A plastic cover slides over a motor brake and encoder whose two leads are already plugged in, so it has an open slot for them. Something must close that slot round the leads against floor dust.

Measured from the cover's open rim:
- The slot is 7 mm wide, and a groove runs along both its sides. The groove is 13 wide over all, 2.7 thick and 47.8 long, open at the rim and shut at the other end.
- Two round leads, 4 mm in diameter, cross it on its middle line at 23.8 and 41.8. They don't move against the cover.

The seal sits in the groove before the cover slides on, and must let the leads in from the rim. There are two covers per robot and 50 robots a year. Allow two pieces per cover, 200 in all.

The leads come in from the rim, past the seal, so a closed strip with holes would bar their way. The seal is split along the leads' middle line into two equal strips, each 6.5 wide and 47.8 long.

Each strip has two half-round notches of the leads' own 4 mm diameter. Slid into the groove side by side, they meet on the middle line, part for the leads and close round them. The strip is flat and the same on both faces, so turning it over gives the opposite one, and a single cutting shape serves all.

It is cut from 3 mm rubber sheet. The 2.7 mm groove squeezes it by a tenth, which seals its faces. The groove grips the outer 3 mm of each strip, and the other 3.5 bridges the slot. A spot of glue keeps it in place.

The model, in FreeCAD:

```python
"""Lead seal. One of a pair, drawn before the cover's groove squeezes it by a tenth. Its x lies along the slot, with the cover's open rim at x = 3.8 and the rest toward -x, and the leads at y = 0."""

import FreeCAD as App
import Part
from FreeCAD import Vector

UP = Vector(0, 0, 1)
BRAKE_FLANGE_T = 4
ENCODER_LEAD = 38
BRAKE_LEAD = 20
CUP_RIM = BRAKE_FLANGE_T - 0.2
LEAD_D = 4
LEAD_SEAL_W = 6.5
LEAD_SEAL_T = 3
LEAD_SEAL_END = -ENCODER_LEAD - 6


def slab(x, y, z):
    """A box between those limits."""
    return Part.makeBox(x[1] - x[0], y[1] - y[0], z[1] - z[0], Vector(x[0], y[0], z[0]))


def holes(d, points, way=UP, depth=6):
    """Holes that reach depth to both sides of each point."""
    return [Part.makeCylinder(d / 2, 2 * depth, p - way * depth, way) for p in points]


seal = slab((LEAD_SEAL_END, CUP_RIM), (0, LEAD_SEAL_W), (-LEAD_SEAL_T / 2, LEAD_SEAL_T / 2))
seal = seal.cut(holes(LEAD_D, [Vector(-BRAKE_LEAD, 0, 0), Vector(-ENCODER_LEAD, 0, 0)]))

result = seal
Part.show(result)
```
